Earthed steel bands run along both long sides of each row of cells in our battery module. The cells may be at 642 V, and we insulate for 1000 V DC. Design the sheet that separates the two.

The row's side is 438 mm long and 120 mm high, made up of eleven cells with narrow gaps between them. The bands' inner faces stand 1.5 mm off the cells. At each end, another insulating film is folded round the corner and lies over your part for about 19 mm. That film's bend has an inside radius of 0.5 mm. It needs 0.5 mm of the space under the bands, and a little play should remain. At the bottom, one film tray holds both rows and rises 13 mm along their outer sides only. The part is put on while the row is in the press, before the bands, and must be flame retardant. We need 400,000 a year.

There is 1.5 mm between cells and bands, and the folded end film takes 0.5 mm of it. A sheet of 0.5 mm polycarbonate with 0.05 mm of adhesive leaves 0.45 mm of play, and as solid insulation it doesn't depend on that small air gap. The V0 grade meets the need for flame retardance.

One sheet covers all eleven cells, so there is no joint under the bands. It is as high as the cells, 120 mm, so it reaches down to the tray, whose edge overlaps it by 13 mm on the outer sides.

Its length is 437 mm, 0.5 mm short of the row at each end. That keeps its edges out of the end films' bends. At full length they would sit in the 0.5 mm radius and push the flaps outward.

The sheet is a plain rectangle with 2 mm corners, cut flat on a steel-rule die. It needs no folding, because the end films close the corners.

The sheet has a self-adhesive back, which sticks it to the cells. Bare, it would fall off before the bands are on, and slide down in its play when the row is lifted into the tray. The adhesive is a flame-retardant acrylic, 0.05 mm thick, and isn't drawn. Its release paper is peeled off at the press.

The model, in FreeCAD:

```python
"""Side liner."""

import FreeCAD as App
import Part
from FreeCAD import Vector

cells = 11
cell_t = 38
cell_h = 120
pad_gap = 2
film = 0.5
pitch = cell_t + pad_gap
row_l = cells * pitch - pad_gap + 2 * film


def flat(size, r, t):
    """A rounded rectangle of sheet."""
    length, width = size
    sheet = Part.makeBox(length, width, t, Vector(-length / 2, -width / 2, 0))
    corners = [e for e in sheet.Edges if e.BoundBox.ZLength > t / 2]
    return sheet.makeFillet(r, corners)


side_liner = dict(size=(row_l - 4 * film, cell_h), r=2, t=film)  # self-adhesive on its face at z = 0; the adhesive, 0.05 thick, is left off

result = flat(**side_liner)
Part.show(result)
```
